Six flat heaters cover the underside of a diffusion pump's boiler, each filling a 60° sector, and each needs a plate that presses it up through a thin crushable sheet. Positions are from the pump's axis, with x along the sector's middle. Three M10 studs hang down at (160, 0) and (290, ±88) mm. The heater's terminals, in 10 mm ceramic bushes, come down at (52, 0) and (310, 145) mm. A standoff with an 8 mm long M5 thread is needed near (200, −30) mm to carry a lead. Wiring runs round the skirt at 390 mm radius. The heater sheath may reach 650 °C. At six a pump, we need 360 a year.

Three nuts have to press the whole heater, so the plate must be stiff between studs up to 176 mm apart. I use 10 mm S235, laser cut and blackened, since paint would burn off. The thickness also takes the standoff's full 8 mm thread.

The outline is a sector from x = 34 to 335 mm. Its sides stop short of the sector's limits, which leaves about 14 mm between neighbours, so each plate comes off alone. The outer corners reach 383 mm radius and stay inside the wiring's 390 mm.

Stud holes are 12 mm for M10, so hot plates can grow and welded studs needn't be exact. Terminal holes are 16 mm and keep 3 mm of air round each ceramic bush.

The M5 hole is drilled and tapped after cutting, since a laser would leave a hard, tapered edge for the tap.

The part in FreeCAD (millimetres):

```python
"""Clamping plate."""

import math

import FreeCAD as App
import Part
from FreeCAD import Vector

SECTOR_X = (34, 335)
SECTOR_GAP = 16
HEATER_RUNS = range(52, 311, 43)
CLAMP_T = 10
STUDS, STUD_HOLE, TERMINAL_HOLE = ((160, 0), (290, 88), (290, -88)), 12, 16
TERMINALS = ((HEATER_RUNS[0], 0), (HEATER_RUNS[-1], 145))
STANDOFF_AT = (200, -30)


def sector_edge(x):
    return x * math.tan(math.radians(30)) - SECTOR_GAP / 2


SECTOR = [(x, -sector_edge(x)) for x in SECTOR_X] + [(x, sector_edge(x)) for x in SECTOR_X[::-1]]


def sector_plate(thickness):
    outline = Part.makePolygon([Vector(x, y, 0) for x, y in SECTOR + SECTOR[:1]])
    plate = Part.Face(outline).extrude(Vector(0, 0, thickness))
    for x, y in STUDS:
        plate = plate.cut(Part.makeCylinder(STUD_HOLE / 2, thickness, Vector(x, y, 0)))
    for x, y in TERMINALS:
        plate = plate.cut(Part.makeCylinder(TERMINAL_HOLE / 2, thickness, Vector(x, y, 0)))
    return plate


plate = sector_plate(CLAMP_T)
plate = plate.cut(Part.makeCylinder(5 / 2, CLAMP_T, Vector(*STANDOFF_AT, 0)))

result = plate
Part.show(result)
```
